Cables rise through the hollow middle of a robot's base inside this piece, which turns with the turret so that they aren't twisted there. At the top it fits a cap with a 35.2 mm bore, 13 mm long; at the bottom it carries a cable drum with a 35.2 mm bore, 15 mm long. From the underside of the drum's web to the top of the cap is 185 mm. Between them it turns ±170° inside a fixed tube of 40 mm bore without touching. Two M4 set screws in the drum, a quarter turn apart, point at it 4.5 mm above the web's underside. The cable bundle is about 18 mm thick and is closed off at the top by a rubber bush. The load is the drum's weight and the cables' drag. 500 are needed yearly.

Drawn 35 × 2.5 mm tube in 6061 fits both bores as it comes, with 0.2 mm of play for the bond in the cap. Only sawing, drilling and deburring remain. Its 30 mm bore leaves 6 mm round the bundle for the bush, and outside it clears the fixed tube by 2.5 mm.

The length is 185 mm, so both ends finish flush and nothing stands in the cables' way.

The drum has to come off for work on the cables, so it isn't bonded. Two 4.1 mm holes, 4.5 mm from the lower end, let the tips of its set screws stand in the wall as pegs. They carry the drum's weight and its drag positively, where screws that only pressed on a thin tube could slip or dent it. The ends and holes are deburred because the cables lie against them.

CAD program (CadQuery, mm):

```python
"""Loom tube."""

import cadquery as cq

CASE_TOP = 212
LOOM_TUBE_D, LOOM_BORE = 35, 30  # drawn tube 35 x 2.5
TUBE_CAP_H = 28
LOOM_DRUM_Z = 9
LOOM_DRUM_WEB = 46
LOOM_TUBE_L = CASE_TOP + TUBE_CAP_H - LOOM_DRUM_Z - LOOM_DRUM_WEB
PEG_Z = 4.5  # two set screws in the drum stand as pegs in the tube's wall
PEG_HOLE_D, PEG_HOLE_DEPTH = 4.1, 4

tube = cq.Workplane("XY").circle(LOOM_TUBE_D / 2).circle(LOOM_BORE / 2).extrude(LOOM_TUBE_L)

# peg holes, from -X and from +Y
for plane, origin in (
    ("YZ", (-LOOM_TUBE_D / 2, 0, PEG_Z)),
    ("XZ", (0, LOOM_TUBE_D / 2, PEG_Z)),
):
    tube = tube.cut(cq.Workplane(plane, origin=origin).circle(PEG_HOLE_D / 2).extrude(PEG_HOLE_DEPTH))

result = tube
```
